Design the link that keeps a palletizing robot's wrist level. It joins a fixed pin at the shoulder to a moving pin at the elbow, and turns on both.

- Pins 950 mm apart and parallel
- At each pin: two taper roller bearings, 62 mm outside and 15 mm wide, set apart with their backs 4 mm from each other; beyond them a 68 × 8 mm seal on one side and a 68 mm cap spigot, 6 mm long, on the other
- Obstacle in the link's plane: a round motor flange, 426 mm across. With the arm stretched out, its centre lies 283 mm along from the shoulder pin and 206 mm to one side of the line between the pins. In a crash the arm bends its stop and runs on by 7.5°; the centre then lies 308 mm along and 167 mm to that side, and the link must still clear it
- Force along the pins' line: 1.8 kN at rest, 5 kN allowed for acceleration, both ways
- The arm's drive lifts it, so mass counts
- 150 a year

A straight bar would strike the flange: its centre line passes 206 mm from the centre of a disc of 213 mm radius. So the link is bowed 74 mm away from it, with bends 245 mm from each pin. A shank 46 mm wide then clears the flange by about 43 mm. Most of that is for a crash, which leaves 167 + 74 - 23 - 213 = 5 mm, so the bow can't be made flatter.

The bow costs bending: 5 kN × 74 mm = 370 N m. The shank is 36 mm thick and hollowed from both sides to a 14 mm web, which leaves the metal in two rims where bending needs it. The stress is about 40 MPa with the direct pull, which A356 in T6 temper bears under reversal. A solid bar's shank would be over half as heavy again and only about a fifth stronger.

At 150 a year a sand casting gives bow, rims and eyes in one step, without a core. The eyes are 104 mm across and 52 mm wide, enough for both bearings and what closes them. Each is bored from both sides to a shoulder that parts the bearings.

CAD program (FreeCAD, mm):

```python
"""Rear link."""

import math
import FreeCAD as App
import Part
from FreeCAD import Vector

LOWER_LENGTH = 950
DRAFT = 1.3
POCKET_DRAFT = 4
LEAD_IN = 0.8
CUP_FIT = 0.03


def polar(radius, angle, about=(0, 0)):
    return about[0] + radius * math.cos(math.radians(angle)), about[1] + radius * math.sin(math.radians(angle))


def rectangle(x0, y0, x1, y1, r):
    return [(x0, y0, r), (x1, y0, r), (x1, y1, r), (x0, y1, r)]


def window(x, y, length, width, r, angle=0):
    c, s = polar(1, angle)
    return [(x + c * u - s * v, y + s * u + c * v, q) for u, v, q in rectangle(-length / 2, -width / 2, length / 2, width / 2, r)]


EYE_R, EYE_HALF, SHANK_HALF, WEB_HALF = 52, 26, 18, 7
LINK_BEARING = (40, 62, 15)
LINK_SEAL = (48, 68, 8)
EYE_SEAT, EYE_SHOULDER = [(LINK_SEAL[1], 9), (LINK_BEARING[1] - CUP_FIT, 24)], 54
BEARING_BACK = EYE_HALF - EYE_SEAT[1][1]
REAR_BOW, REAR_BEND = 74, 245
LINK_RECESS, LINK_RIB, LINK_PAD, LINK_HOLES, LINK_HOLE_D = 14, 14, 16, (100, 124, 148), 7
REAR_WIDTH = 46


def outline(corners, inset=0):
    """A closed wire through corners (x, y, radius), moved in by inset."""
    points = [Vector(x, y, 0) for x, y, _ in corners]
    sense = math.copysign(1, sum(a.cross(b).z for a, b in zip(points, points[1:] + points[:1])))
    bends = []
    for k, (_, _, radius) in enumerate(corners):
        point = points[k]
        u = (point - points[k - 1]).normalize()
        v = (points[(k + 1) % len(points)] - point).normalize()
        turn = math.atan2(u.cross(v).z, u.dot(v))
        left = Vector(-u.y - v.y, u.x + v.x, 0).normalize()
        point = point + left * (sense * inset / math.cos(turn / 2))
        radius = radius and max(radius - inset * math.copysign(1, turn * sense), 0.5)
        reach = radius * abs(math.tan(turn / 2))
        middle = point + left * math.copysign(radius / math.cos(turn / 2) - radius, turn)
        bends.append((point - u * reach, middle, point + v * reach))
    edges = []
    for (start, middle, end), following in zip(bends, bends[1:] + bends[:1]):
        if (end - start).Length > 1e-6:
            edges.append(Part.Arc(start, middle, end).toShape())
        edges.append(Part.LineSegment(end, following[0]).toShape())
    return Part.Wire(edges)


def round_ends(solid, heights, radii):
    for z, radius in zip(heights, radii):
        if radius:
            solid = solid.makeFillet(radius, [e for e in solid.Edges if all(abs(v.Z - z) < 0.01 for v in e.Vertexes)])
    return solid


def slab(corners, z0, z1, parting=None, edge=(0, 0), draft=DRAFT):
    """The outline from z0 to z1, drafted away from the parting, with its lower and upper edge rounded."""
    parting = z0 if parting is None else parting
    wires = [outline(corners, abs(z - parting) * math.tan(math.radians(draft))).translated(Vector(0, 0, z)) for z in sorted({z0, parting, z1})]
    return round_ends(Part.makeLoft(wires, True, True), (z0, z1), edge)


def pocket(corners, mouth, floor, radius=3):
    """A cast recess that narrows from its mouth to a rounded floor."""
    return slab(corners, min(mouth, floor), max(mouth, floor), mouth, (radius, 0) if floor < mouth else (0, radius), POCKET_DRAFT)


def disc(at, r, half):
    """A round boss, drafted like a slab, from -half to half."""
    end_r = r - half * math.tan(math.radians(DRAFT))
    lower = Part.makeCone(end_r, r, half, Vector(*at, -half))
    upper = Part.makeCone(r, end_r, half, Vector(*at, 0))
    return lower.fuse(upper)


def seat(steps, through=False):
    """A stepped bore that goes down from z = 0, steps (diameter, depth), with a lead-in."""
    r = steps[0][0] / 2
    mouth = Part.makeCylinder(r + LEAD_IN, 0.5)
    parts, above = [Part.makeCone(r, r + LEAD_IN, LEAD_IN, Vector(0, 0, -LEAD_IN))], LEAD_IN
    for k, (d, depth) in enumerate(steps):
        depth += through and k == len(steps) - 1
        parts.append(Part.makeCylinder(d / 2, depth - above, Vector(0, 0, -depth)))
        above = depth
    return mouth.multiFuse(parts)


def plain(d, depth):
    return Part.makeCylinder(d / 2, depth + 1.5, Vector(0, 0, -depth - 1))


def cut(shape, tool, points, z, side=1):
    """Sinks the tool at each point into a face at height z that looks toward side."""
    if side < 0:
        tool = tool.rotated(Vector(0, 0, 0), Vector(0, 1, 0), 180)
    return shape.cut([tool.translated(Vector(x, y, z)) for x, y in points])


def blend(casting, feature, radius):
    """Adds the feature and rounds the inside corner where it meets the casting."""
    joined = casting.fuse(feature).removeSplitter()
    old = Part.makeCompound(casting.Edges + feature.Edges)
    corner = []
    for e in joined.Edges:
        middle = e.valueAt((e.FirstParameter + e.LastParameter) / 2)
        if Part.Vertex(middle).distToShape(old)[0] > 0.001:
            corner.append(e)
    return joined.makeFillet(radius, corner)


def along_link(length, bow, distance, across=0, end=0):
    """A point of a link, so far from its first (0) or second (1) eye along the shank and so far across it."""
    angle = math.degrees(math.atan2(bow, REAR_BEND))
    x, y = polar(across, 90 + angle, polar(distance, angle))
    return length - x if end else x, y


def link_casting(length, width, bow):
    slope = math.atan2(bow, REAR_BEND)

    def edge(across, stations, end):
        bend = [(REAR_BEND - across * math.tan(slope / 2), bow + across, 350 + across)]
        corners = [(*along_link(length, bow, distance, math.copysign(half, across)), r) for distance, half, r in stations] + bend
        return [(length - x if end else x, y, r) for x, y, r in corners]

    flare = [(18, 44, 2), (80, width / 2, 130)]
    link = slab(edge(width / 2, flare, 0) + edge(width / 2, flare, 1)[::-1] + edge(-width / 2, flare, 1) + edge(-width / 2, flare, 0)[::-1], -SHANK_HALF, SHANK_HALF, 0)
    for end in (0, 1):
        start, rib = [(72, LINK_RECESS, 7)], length / 2 + (LINK_RIB if end else -LINK_RIB)
        recess = edge(LINK_RECESS, start, end) + [(rib, bow + LINK_RECESS, 7), (rib, bow - LINK_RECESS, 7)] + edge(-LINK_RECESS, start, end)[::-1]
        link = link.cut([pocket(recess, side * (SHANK_HALF + 0.5), side * WEB_HALF) for side in (1, -1)])
        pad = slab(window(*along_link(length, bow, LINK_HOLES[1], end=end), 72, 19, 9, math.degrees(slope) * (1 - 2 * end)), 0, LINK_PAD, edge=(0, 1.5), draft=2)
        link = blend(link, pad, 2)
        link = blend(link, disc((end * length, 0), EYE_R, EYE_HALF), 5)
    return link


def link_holes(length, bow):
    return [along_link(length, bow, distance, end=end) for end in (0, 1) for distance in LINK_HOLES]


length = LOWER_LENGTH
width = REAR_WIDTH
bow = REAR_BOW

eyes = [(0, 0), (length, 0)]
link = link_casting(length, width, bow)
link = cut(link, seat(EYE_SEAT + [(EYE_SHOULDER, EYE_HALF + BEARING_BACK)], through=True), eyes, EYE_HALF)
link = cut(link, seat(EYE_SEAT), eyes, -EYE_HALF, -1)
link = cut(link, plain(LINK_HOLE_D, LINK_PAD + WEB_HALF), link_holes(length, bow), LINK_PAD)

result = link
Part.show(result)
```
